A small camera pans under a dome on a robot's removable top cover. This part carries its servo and also rests the rear of the cover on two studs.

Datum: the dome's axis, at the height where the part rests; x across, y to the rear.

1. Studs at x = ±34, y = −2. Each enters a rubber grommet made for an 8 mm hole in 1.5 mm sheet.
2. Cover: two bosses with M4 threads at x = ±63, y = 0, their ends 38 mm up, facing down.
3. Servo: 34 × 20 mm and 23 mm high, its output on the axis. It stands at the bottom and is held from below by M2 screws at (−7, −7) and (21, 7).
4. Load: about 15 N of cover, plus the camera. People's leaning is carried elsewhere.
5. The camera's view must not shake as it pans.

The bosses are 38 mm above the studs, and the servo has to sit low between them. A trough answers both: a floor at the bottom, two upright sides and two feet turned outward at the top.

It is laser-cut from 1.52 mm galvanised steel, the thickness the grommets want, and bent four times. The floor is 93 mm long inside, with room for the servo and both studs, and 42 mm wide. The feet reach 24 mm out and take the cover's screws in 4.5 mm holes.

The cover's weight comes down at x = 63 and is held at x = 34. With 7.5 N a side that is 218 N mm. Across the 8 mm stud hole the floor has 34 × 1.52²/6 = 13 mm³, so it sees 17 MPa. It isn't meant for someone pressing on the rear of the cover.

The servo's two 2.4 mm holes lie on a diagonal, which holds it firmly against its own turning. The feet's corners are rounded 4 mm.

CAD program (CadQuery, mm):

```python
"""Camera cradle. It hangs under the dome, carries the pan servo and sits on the rear pillars."""

import cadquery as cq

SIDES = (1, -1)  # the robot faces -y, so its left side is +x
CLEAR = {2: 2.4, 3: 3.4, 4: 4.5, 5: 5.5, 6: 6.6}  # clearance holes for screws
WALL = 3
PLATEAU_Z = 965
DOME_Y = 166
STEEL_T = 1.52
STEEL_BEND = 1.6
PILLARS = [(160, -42), (-160, -42), (34, 164), (-34, 164)]
PILLAR_TOP, STUD_HOLE = 911, 8  # the steel fittings under the top cover lie here, with rubber grommets that snap onto the pillars' studs
BOSS_H = 14
BOSS_SEAT = (20.2, 1)
BOSS_RISE = BOSS_H - BOSS_SEAT[1]
CRADLE_HALF, CRADLE_W, CRADLE_FOOT, CRADLE_BOSS_X = 48, 42, 24, 63
SERVO_HOLES = [(-7, -7), (21, 7)]

CRADLE_BOSSES = [(side * CRADLE_BOSS_X, 0) for side in SIDES]


def hat(half, foot, height, width):
    """A bent strap seen along y: feet at the top, crown at z = 0."""
    end, inner = half + foot, half - STEEL_T
    under = height - STEEL_T
    strap = (
        cq.Workplane("XZ", origin=(0, width / 2, 0))
        .polyline([
            (-end, under), (-half, under), (-half, 0), (half, 0), (half, under), (end, under),
            (end, height), (inner, height), (inner, STEEL_T), (-inner, STEEL_T), (-inner, height), (-end, height),
        ])
        .close()
        .extrude(width)
    )

    def at_bend(edge):
        return abs(edge.Center().x) < half + foot / 2

    def inside(edge):
        return STEEL_T / 2 < edge.Center().z < height - STEEL_T / 2

    strap = strap.edges("|Y").filter(lambda e: at_bend(e) and inside(e)).fillet(STEEL_BEND)
    return strap.edges("|Y").filter(lambda e: at_bend(e) and not inside(e)).fillet(STEEL_BEND + STEEL_T)


def raised(holes, x, up):
    return [(x + u, up + v) for u, v in holes]


CRADLE_H = PLATEAU_Z - WALL - BOSS_RISE - PILLAR_TOP

cradle = (
    hat(CRADLE_HALF, CRADLE_FOOT, CRADLE_H, CRADLE_W)
    .edges("|Z and (<X or >X)")
    .fillet(4)
    .copyWorkplane(cq.Workplane("XY", origin=(0, 0, CRADLE_H)))
    .pushPoints(CRADLE_BOSSES)
    .hole(CLEAR[4])
    .pushPoints(SERVO_HOLES)
    .hole(CLEAR[2])
    .pushPoints(raised(PILLARS[2:], 0, -DOME_Y))
    .hole(STUD_HOLE)
)

result = cradle
```
